- Joins one motor to the end of a hexacopter's arm and shields it in a hard landing.
- Datum: the point where the vertical motor axis crosses the arm's axis; x points outward.
- Arm: tube 25 mm outside, 23 mm inside, ending at x -24.5, with a vertical 3.1 mm hole through it at x -63.
- Motor: 40 mm across, four M3 on a 19 mm circle at 45 degrees to the arm. Its M3 x 10 screws come from below with washers 9 mm across and 0.8 mm thick. Its shaft end stands out below, within 9 mm across and 3 mm deep.
- Three 16 AWG leads run from motor to tube.
- The ground is 22 mm below the arm's axis.
- Thrust: 35 N upwards.
- The fitter must be able to set the motor upright on a flat table.
- 600 a year; outdoors, dry.

At 600 a year a mould is worth its price, and PA6-GF30 lets cup, sleeve and lead way be one piece. The cup's bore is 41 mm, 0.5 mm clear of the motor.

Under each motor screw the plastic is 6 mm thick, so with its washer the screw reaches 3.2 mm into the motor. Between the bosses the floor is 3 mm, cored from below, with 2.4 mm ribs. A pocket of 10 x 4 mm clears the shaft end.

The sleeve holds 46.5 mm of tube. It leaves the mould undersize and tapered and is bored to 25.1 mm, so that it is straight. A 1.2 mm slit, 28 mm long, closes under an M3 pinch screw. A cross bolt at x -63 keeps the mount on the tube.

The leads pass through a 22.5 mm way in the cup's back wall. Two feet, 36 mm apart, level the mount before it is pinched. They end 18.5 mm below the arm's axis, 3.5 mm above the table, so the fitter presses both onto a 3.5 mm parallel.

The model, in CadQuery:

```python
"""Motor mount. A slit sleeve and a cup that shields the motor."""

import math
import cadquery as cq

M3_CLEAR = 3.4
M3_SNUG = 3.1  # where a screw sets the twist of an arm
NUT_POCKET_AF = 5.8
CUT_CORNER = 2
TUBE_BORE = 25.1  # of the mount, bored after moulding; a slip fit
BORE_STOCK, BORE_DRAFT = 0.25, 0.6  # a side, at the mouth of the moulded bore, and its taper in degrees
LEAD_IN, HOLE_LEAD_IN = 0.4, 0.3
DRAFT = 1  # of the moulded pieces, away from the height of the tube axis
SLOPE = math.tan(math.radians(DRAFT))
CUP_D, CUP_BORE = 44.6, 41  # for a motor 40 across
CUP_TIP, TIP_ANGLE, TIP_CORNER = 23, 45, 5
CUP_FLOOR, CUP_BOTTOM = -5.5, -16
CUP_FLOOR_EDGE, CUP_BOTTOM_D = 1, 41
NECK_ANGLE = 30  # at which the flanks leave the cup
SHOULDER, BAND, KEEL = (14, 18, 13.5), (15.7, 20, 15.7), (14.5, 20, 3)  # half width at the neck, blend radius, half width at the mouth
RIM_TIP, RIM_BEND_X, RIM_BEND_Z, RIM_BEND_R, RIM_RISE = 4.4, -12.5, 5.5, 20, 43
RIM_RADII = (20, 30)  # the rim's chamfer flattens into a shoulder at the neck; its heights at these radii, by angle from the tip:
RIM_CHAMFER = {0: (5.6, -3), 30: (5.7, -3), 60: (5.8, -3), 90: (6.2, -2.5), 120: (7.4, 2), 150: (10, 6), 180: (11, 7)}
MOTOR_PCD = 19  # 3214 motor, 4 x M3 on a 19 mm circle
MOTOR_GRIP, MOTOR_BOSS_D = 6, 9.4  # the motor's M3 x 10 screws take ISO 7093 washers, 9 across
SHAFT_POCKET_D, SHAFT_POCKET_DEPTH = 10, 4
HOLLOW_D, FLOOR_T, MOUNT_WALL = 38, 3, 2.4  # the cup and the keel are cored out from below
FOOT_Y, FOOT_R, FOOT_W, FOOT_H, FOOT_EDGE = 18, 10, 3, 2.5, 1.4
SLEEVE_D, SLEEVE_MOUTH, SLEEVE_CORNER, SPINE_CORNER = 30.6, -71, 13, 6
TUBE_STOP = -24
LEAD_WAY_D, LEAD_WAY_END = 22.5, -21.5  # the motor leads pass from the cup into the tube
BAND_TOP, BAND_BOTTOM = 1.5, -5.5  # along each flank
KEEL_SOLE = ((-58, 3, -15), (-10, 15.5, -16.5))  # x, half width, height; its edges rise at 45 degrees
KEEL_POCKET, KEEL_POCKET_Z = ((-40, 5), (-10, 13.5)), -9.5  # x and half width at each end, and its roof
FLANK_POCKETS = (((-19.5, 12.7, 2.6, 2.5, 1.2), (-18, 20, 2.6, 7, 1.8)),  # ellipses at floor and mouth: centre, half length, half height
                 ((-20, 11.8, -7, 2.7, 1.3), (-20, 20, -7, 9, 2.2)))
POCKET_SKIN = 1.6  # left of the cup's wall
CROSS_X, CROSS_SEAT, CROSS_SPOT_D = -63, 15, 9
CROSS_BOSS_D, CROSS_BOSS_Z, CROSS_NUT_Z = 10, -16.2, -14.5
LUG_X, LUG_Y, LUG_OUT, LUG_END, LUG_CORNER = -65, 15, 19, -57.5, 5
LUG_SEAT, LUG_NUT_Z, LUG_SPOT_D = 9, -5.5, 7.6
SLIT_W, SLIT_END = 1.2, -43  # the lugs close by about 0.7 to grip


def polar(bearing, r, t=0):
    """The point r outward along a bearing and t to the left of it."""
    a = math.radians(bearing)
    return (r * math.cos(a) - t * math.sin(a), r * math.sin(a) + t * math.cos(a))


def quartered(quarter):
    """A whole outline, anticlockwise, from the corners (x, y, radius) of its first quadrant."""
    half = quarter + [(-x, y, r) for x, y, r in reversed(quarter)]
    return half + [(x, -y, r) for x, y, r in reversed(half)]


def rounded_outline(corners, z=0, inset=0):
    """A polygon whose corners (x, y, radius), anticlockwise, are rounded; at height z, with its sides moved in by the inset."""
    headings = [math.degrees(math.atan2(y1 - y0, x1 - x0)) for (x0, y0, _), (x1, y1, _) in zip(corners, corners[1:] + corners[:1])]
    joints = []  # where each corner starts and ends, and its arc
    for i, (x, y, radius) in enumerate(corners):
        before = headings[i - 1]
        turn = math.remainder(headings[i] - before, 360)
        bend = math.copysign(radius, turn)  # negative in a hollow corner
        dx, dy = polar(before + turn / 2 + 90, (bend if radius else inset) / math.cos(math.radians(turn / 2)))
        point = cq.Vector(x + dx, y + dy, z)
        if not radius:
            joints.append((point, point, None))
            continue
        if turn > 0:
            arc = cq.Edge.makeCircle(radius - inset, point, cq.Vector(0, 0, 1), before - 90, before - 90 + turn)
        else:
            arc = cq.Edge.makeCircle(radius + inset, point, cq.Vector(0, 0, 1), before + 90 + turn, before + 90, False)
        joints.append((arc.startPoint(), arc.endPoint(), arc))
    edges = []
    for i, (start, _, arc) in enumerate(joints):
        edges.append(cq.Edge.makeLine(joints[i - 1][1], start))
        if arc:
            edges.append(arc)
    return cq.Wire.assembleEdges(edges)


def drafted(corners, start, end, angle=DRAFT):
    """An outline extruded from one height to another; it narrows on the way, or widens if the angle is negative."""
    inset = abs(end - start) * math.tan(math.radians(angle))
    return cq.Solid.makeLoft([rounded_outline(corners, start), rounded_outline(corners, end, inset)], True)


def cone(x, y, z, bottom_r, top_r, height):
    """An upright cone that stands on a point."""
    return cq.Solid.makeCone(bottom_r, top_r, height, cq.Vector(x, y, z))


def bore_radii(bore, length, lead_in, moulded):
    """A tube socket's radii at mouth and shoulder, and its lead-in: as bored, or as it leaves the mould."""
    stock = BORE_STOCK if moulded else 0
    taper = length * math.tan(math.radians(BORE_DRAFT)) if moulded else 0
    return bore / 2 - stock, bore / 2 - stock - taper, lead_in + stock


def mount_way(moulded):
    """The tube's socket with its shoulder, and the way for the motor leads."""
    mouth, bottom, lead_in = bore_radii(TUBE_BORE, TUBE_STOP - SLEEVE_MOUTH, LEAD_IN, moulded)
    return (
        cq.Workplane("XY")
        .polyline([(SLEEVE_MOUTH, 0), (LEAD_WAY_END + LEAD_WAY_D / 2, 0), (LEAD_WAY_END, LEAD_WAY_D / 2), (TUBE_STOP, LEAD_WAY_D / 2),
                   (TUBE_STOP, bottom), (SLEEVE_MOUTH + lead_in, mouth), (SLEEVE_MOUTH, mouth + lead_in)])
        .close()
        .revolve(360, (0, 0), (1, 0))
    )


def mount_flank_pockets(side):
    """Two pockets in the neck, above and below the band; they end on the cup's wall."""
    upper, lower = (
        cq.Solid.makeLoft([
            cq.Wire.makeEllipse(half_l, half_h, cq.Vector(x, side * y, z), cq.Vector(0, -1, 0), cq.Vector(1, 0, 0))
            for x, y, z, half_l, half_h in ellipses
        ])
        for ellipses in FLANK_POCKETS
    )
    wall = cq.Workplane("XY", origin=(0, 0, -CUP_D / 2)).circle(CUP_BORE / 2 + POCKET_SKIN).extrude(CUP_D)
    return cq.Workplane(obj=upper).union(lower).cut(wall)


def mount_slit():
    return (
        cq.Workplane("XZ", origin=(SLEEVE_MOUTH, 0, 0))
        .slot2D(2 * (SLIT_END - SLEEVE_MOUTH), SLIT_W)
        .extrude(-CUP_D)
    )


def mount_hollows():
    """What is cored out under the cup's floor and the keel."""
    hub_z, floor_z = CUP_FLOOR - MOTOR_GRIP, CUP_FLOOR - FLOOR_T
    depth, rise = floor_z - CUP_BOTTOM, floor_z - hub_z
    keel = [(x, side * half, CUT_CORNER) for side in (-1, 1) for x, half in KEEL_POCKET[::-side]]
    hollows = (
        cq.Workplane(obj=cone(0, 0, CUP_BOTTOM, HOLLOW_D / 2, HOLLOW_D / 2 - depth * SLOPE, depth))
        .intersect(cq.Workplane(obj=drafted(quartered([(CUP_D / 2, FOOT_Y - FOOT_W / 2, 0)]), CUP_BOTTOM, floor_z)))
        .union(drafted(keel, CUP_BOTTOM, KEEL_POCKET_Z))
    )
    # round the shaft's pocket and each motor screw, with a rib to the wall
    shaft_r, boss_r = SHAFT_POCKET_D / 2 + MOUNT_WALL, MOTOR_BOSS_D / 2
    hollows = hollows.cut(cone(0, 0, hub_z, shaft_r, shaft_r + rise * SLOPE, rise))
    for bearing in (45, 135, 225, 315):
        near, far, half = MOTOR_PCD / 2, MOTOR_PCD * 1.5, MOUNT_WALL / 2
        rib = [(*polar(bearing, out, t), 0) for out, t in ((near, -half), (far, -half), (far, half), (near, half))]
        hollows = (
            hollows
            .cut(cone(*polar(bearing, MOTOR_PCD / 2), hub_z, boss_r, boss_r + rise * SLOPE, rise))
            .cut(drafted(rib, hub_z, floor_z, -DRAFT))
        )
    # a rib along the keel, which rises to the bosses
    keel_rib = (
        cq.Workplane("XZ", origin=(0, MOUNT_WALL / 2, 0))
        .polyline([(SLEEVE_MOUTH, 0), (SLEEVE_MOUTH, CUP_BOTTOM), (-HOLLOW_D / 2, CUP_BOTTOM), (-SHAFT_POCKET_D / 2, hub_z), (0, hub_z), (0, 0)])
        .close()
        .extrude(MOUNT_WALL)
    )
    # the wall round the tube and the lead way stays
    shell = TUBE_BORE / 2 + MOUNT_WALL
    tube_wall = (
        cq.Workplane("XY")
        .polyline([(SLEEVE_MOUTH, 0), (LEAD_WAY_END + shell, 0), (LEAD_WAY_END, shell), (SLEEVE_MOUTH, shell)])
        .close()
        .revolve(360, (0, 0), (1, 0))
    )
    return hollows.cut(keel_rib).cut(tube_wall)


def mount_plan(neck_half, blend, mouth_half):
    """The cup from above, with its flat tip, and the neck that runs on to the sleeve's end."""
    r, tip, neck = CUP_D / 2, math.radians(TIP_ANGLE), math.radians(NECK_ANGLE)
    half_arc = (90 + NECK_ANGLE - TIP_ANGLE) / 2
    half = [(CUP_TIP, (r - CUP_TIP * math.cos(tip)) / math.sin(tip), TIP_CORNER),
            (*polar(TIP_ANGLE + half_arc, r / math.cos(math.radians(half_arc))), r),
            ((neck_half * math.cos(neck) - r) / math.sin(neck), neck_half, blend), (SLEEVE_MOUTH - 1, mouth_half, 0)]
    return half + [(x, -y, radius) for x, y, radius in reversed(half)]


def mount_skin():
    """What cup, neck and keel are trimmed to: the rim's chamfer with its shoulders above, and the chamfers of cup and keel below."""
    inner, outer = ([cq.Vector(*polar(a, radius), RIM_CHAMFER[min(a, 360 - a)][k]) for a in range(0, 360, 30)] for k, radius in enumerate(RIM_RADII))
    rings = ([cq.Vector(p.x / 2, p.y / 2, SLEEVE_D / 2) for p in inner], inner, outer, [cq.Vector(p.x, p.y, CUP_FLOOR) for p in outer])
    crown = cq.Solid.makeLoft([cq.Wire.assembleEdges([cq.Edge.makeSpline(ring, periodic=True)]) for ring in rings], True)
    keel = cq.Solid.makeLoft([
        cq.Wire.makePolygon([cq.Vector(x, -sole, z), cq.Vector(x, sole, z), cq.Vector(x, sole - z, 0), cq.Vector(x, z - sole, 0)], close=True)
        for x, sole, z in KEEL_SOLE
    ])
    return (
        cq.Workplane(obj=crown)
        .union(cone(0, 0, CUP_BOTTOM - 1, CUP_BOTTOM_D / 2 - 1, CUP_BOTTOM_D / 2 + CUP_FLOOR - CUP_BOTTOM, CUP_FLOOR - CUP_BOTTOM + 1))
        .union(keel)
    )


moulded = False

r, sleeve_r, behind = CUP_D / 2, SLEEVE_D / 2, SLEEVE_MOUTH - 1
shoulder, band, keel = (mount_plan(*neck) for neck in (SHOULDER, BAND, KEEL))
flat = sleeve_r * math.tan(math.radians(22.5))
section = rounded_outline(quartered([(sleeve_r, flat, SLEEVE_CORNER), (flat, sleeve_r, SPINE_CORNER)]))
lug = [(SLEEVE_MOUTH, 0, 0), (LUG_END, 0, 0), (LUG_END, LUG_Y, 0), (LUG_END + LUG_Y - LUG_OUT, LUG_OUT, LUG_CORNER), (SLEEVE_MOUTH, LUG_OUT, CUT_CORNER)]

# cup with its shoulders and keel, and the band along each flank
mount = (
    cq.Workplane(obj=drafted(shoulder, 0, sleeve_r))
    .union(drafted(keel, 0, CUP_BOTTOM))
    .intersect(mount_skin())
    .union(drafted(band, 0, BAND_TOP))
    .union(drafted(band, 0, BAND_BOTTOM))
)

# sleeve, round with a flat spine above and below
sleeve = cq.Solid.extrudeLinear(section, [], cq.Vector(0, 0, -behind))
mount = mount.union(sleeve.moved(cq.Location(cq.Plane(origin=(behind, 0, 0), xDir=(0, 1, 0), normal=(1, 0, 0)))))

# lug of the pinch screw, and the boss of the cross bolt's nut
mount = (
    mount
    .union(drafted(lug, 0, LUG_SEAT))
    .union(drafted(lug, 0, -LUG_SEAT))
    .union(cone(CROSS_X, 0, CROSS_BOSS_Z, CROSS_BOSS_D / 2, CROSS_BOSS_D / 2 + 1, -CROSS_BOSS_Z / 2))
)

# rim, low at the tip and rising to the sleeve; the sleeve's end
rim = (
    cq.Workplane("XZ", origin=(0, CUP_D, 0))
    .polyline([(CUP_TIP + 1, RIM_TIP), (CUP_TIP + 1, r), (RIM_BEND_X - (r - RIM_BEND_Z) / math.tan(math.radians(RIM_RISE)), r),
               (RIM_BEND_X, RIM_BEND_Z)])
    .close()
    .extrude(2 * CUP_D)
    .edges(cq.selectors.NearestToPointSelector((RIM_BEND_X, 0, RIM_BEND_Z)))
    .fillet(RIM_BEND_R)
)
sleeve_end = (
    cq.Workplane("XZ", origin=(0, CUP_D, 0))
    .polyline([(SLEEVE_MOUTH, 0), (SLEEVE_MOUTH + r * SLOPE, r), (behind - 1, r), (behind - 1, -r), (SLEEVE_MOUTH + r * SLOPE, -r)])
    .close()
    .extrude(2 * CUP_D)
)
mount = mount.cut(rim).cut(sleeve_end)

# motor seat, with a pocket for the shaft's end
pocket_r, pocket_z = SHAFT_POCKET_D / 2, CUP_FLOOR - SHAFT_POCKET_DEPTH
seat = (
    cq.Workplane("XZ")
    .polyline([(0, pocket_z), (pocket_r - SHAFT_POCKET_DEPTH * SLOPE, pocket_z), (pocket_r, CUP_FLOOR - HOLE_LEAD_IN), (pocket_r + HOLE_LEAD_IN, CUP_FLOOR),
               (CUP_BORE / 2 - CUP_FLOOR_EDGE, CUP_FLOOR), (CUP_BORE / 2, CUP_FLOOR + CUP_FLOOR_EDGE),
               (CUP_BORE / 2 + (r - CUP_FLOOR) * SLOPE, r), (0, r)])
    .close()
    .revolve(360, (0, 0), (0, 1))
)
mount = mount.cut(seat)
for bearing in (45, 135, 225, 315):
    mount = mount.cut(cone(*polar(bearing, MOTOR_PCD / 2), CUP_FLOOR - MOTOR_GRIP, M3_CLEAR / 2 + MOTOR_GRIP * SLOPE, M3_CLEAR / 2, MOTOR_GRIP))

mount = mount.cut(mount_hollows())
for side in (-1, 1):
    mount = mount.cut(mount_flank_pockets(side))
mount = mount.cut(mount_way(moulded)).cut(mount_slit())

# two rounded feet
for side in (-1, 1):
    below = cq.Workplane("XY", origin=(0, side * FOOT_Y, CUP_BOTTOM)).rect(2 * FOOT_R, 2 * FOOT_W).extrude(-FOOT_R)
    foot = (
        cq.Workplane("XZ", origin=(0, side * FOOT_Y + FOOT_W / 2, CUP_BOTTOM - FOOT_H + FOOT_R))
        .circle(FOOT_R)
        .extrude(FOOT_W)
        .edges("%CIRCLE")
        .fillet(FOOT_EDGE)
        .intersect(below)
    )
    mount = mount.union(foot)

# two screws, each with a seat for its washer and a pocket for its nut
for x, y, hole, seat_z, spot, nut in ((CROSS_X, 0, M3_SNUG, CROSS_SEAT, CROSS_SPOT_D, CROSS_NUT_Z),
                                      (LUG_X, LUG_Y, M3_CLEAR, LUG_SEAT, LUG_SPOT_D, LUG_NUT_Z)):
    corners = [polar(bearing, NUT_POCKET_AF / 2 / math.cos(math.radians(30))) for bearing in range(0, 360, 60)]
    hexagon = [(x + dx, y + dy, 0) for dx, dy in corners]
    mount = (
        mount
        .cut(cq.Workplane("XY", origin=(x, y, -CUP_D)).circle(hole / 2).extrude(2 * CUP_D))
        .cut(cone(x, y, seat_z, spot / 2, spot / 2 + sleeve_r * SLOPE, sleeve_r))
        .cut(drafted(hexagon, nut, -r, -DRAFT))
    )

result = mount
```
